The top frame of the motion platform needs one part that joins all its members. Forty a year.

Measure from the frame's centre, y along an arm; everything repeats at 120°. On each arm lies a cabin plate, held by M10 screws at x ±165, y 440, 530 and 580. Through both go the cabin's M16 bolts at x ±178, y 390 and 485, with nuts from below. Under the arm a V-shaped bracket, up to x ±134 and from y 428 to 592, is welded on; it carries two rods of up to 23 kN each. A cross wall is welded on at y 330 to 334.

Between the arms run beams, 44 mm deep inward from their outer faces, which stand 388 mm from the centre. Tie strips take M6 screws at (±304, 206) and (±293, 225). The payload is 1500 kg.

What matters most is that three groups of cabin bolts agree with one cabin. Cut in one piece by laser, the sheet holds all of them in place. It has no slots or tabs for beams, walls and brackets, so a jig locates these for welding.

It is 4 mm S235, about 1250 × 1080 mm. That is thin for 1500 kg, but the load doesn't cross it in bending: it goes from the cabin plates to the brackets right below, and the sheet ties these together in its own plane.

The arms are 430 mm wide, which leaves 37 mm outside the M16 bolts and keeps their nuts clear of the bracket. The middle is open; along the beams a rim 44 mm wide remains, the same as their depth. Four windows in each arm save another 2.4 kg in all. Every screw hole is cut in the same run.

The part in CadQuery (millimetres):

```python
"""Deck. z counts from the floor under the machine; the sheet lies at 898 to 902."""

import math
import cadquery as cq

DECK_Z = 912
SHEET = 4
PLATE = 10
CLEAR = {4: 4.5, 5: 5.5, 6: 6.6, 8: 9, 10: 11, 12: 13.5, 14: 15.5, 16: 17.5, 20: 22}
TOP_R = 596
TOP_HALF = 215
CABIN_IN = 324
TOP_UNDER = DECK_Z - PLATE - SHEET
BEAM_R = 388
BEAM_FLANGE = 44
CABIN_BOLTS = [(x, y) for x in (-178, 178) for y in (390, 485)]  # M16
PLATE_SCREWS = [(x, y) for x in (-165, 165) for y in (440, 530, 580)]
TIE_SCREWS = [(26, 366), (48, 366)]


def sin(angle):
    return math.sin(math.radians(angle))


def cos(angle):
    return math.cos(math.radians(angle))


def both(half):
    """An outline that is symmetric about the y axis, from its right half, drawn upward."""
    return [*half, *((-x, y) for x, y in reversed(half) if x)]


def along_module(r, y):
    """The x at which a line along a beam, r from the centre, reaches y."""
    return (r - y * sin(30)) / cos(30)


def top_face(z):
    return cq.Workplane("XY", origin=(0, 0, z))


SKIRT_ROOT = (BEAM_R - TOP_HALF * cos(30)) / sin(30)


def thirds(points):
    """An outline that repeats at each of the three arms."""
    return [(x * cos(a) - y * sin(a), x * sin(a) + y * cos(a)) for a in (0, 120, 240) for x, y in points]


def tie_holes():
    return [(side * (r * cos(30) - x * sin(30)), r * sin(30) + x * cos(30)) for x, r in TIE_SCREWS for side in (-1, 1)]


def circles(points, d):
    return top_face(TOP_UNDER).pushPoints(points).circle(d / 2).extrude(SHEET)


def windows(x0, x1, y0, y1, r):
    """A rounded window on each side of the arm."""
    x, y = (x0 + x1) / 2, (y0 + y1) / 2
    return (
        top_face(TOP_UNDER)
        .pushPoints([(-x, y), (x, y)])
        .rect(x1 - x0, y1 - y0)
        .extrude(SHEET)
        .edges("|Z")
        .fillet(r)
    )


inside = along_module(BEAM_R - BEAM_FLANGE, CABIN_IN)

deck = (
    top_face(TOP_UNDER)
    .polyline(thirds(both([(TOP_HALF, SKIRT_ROOT), (TOP_HALF, TOP_R)])))
    .close()
    .extrude(SHEET)
    .edges("|Z")
    .filter(lambda e: math.hypot(e.Center().x, e.Center().y) > TOP_R)
    .fillet(3)
)

middle = (
    top_face(TOP_UNDER)
    .polyline(thirds(both([(inside, CABIN_IN)])))
    .close()
    .extrude(SHEET)
    .edges("|Z")
    .fillet(20)
)
deck = deck.cut(middle)

openings = (
    circles(CABIN_BOLTS, CLEAR[16])
    .union(circles(PLATE_SCREWS, CLEAR[10]))
    .union(windows(40, 110, 455, 565, 12))
    .union(windows(40, 150, 350, 400, 12))
    .union(circles(tie_holes(), CLEAR[6]))
)
for angle in (0, 120, 240):
    deck = deck.cut(openings.rotate((0, 0, 0), (0, 0, 1), angle))

result = deck
```
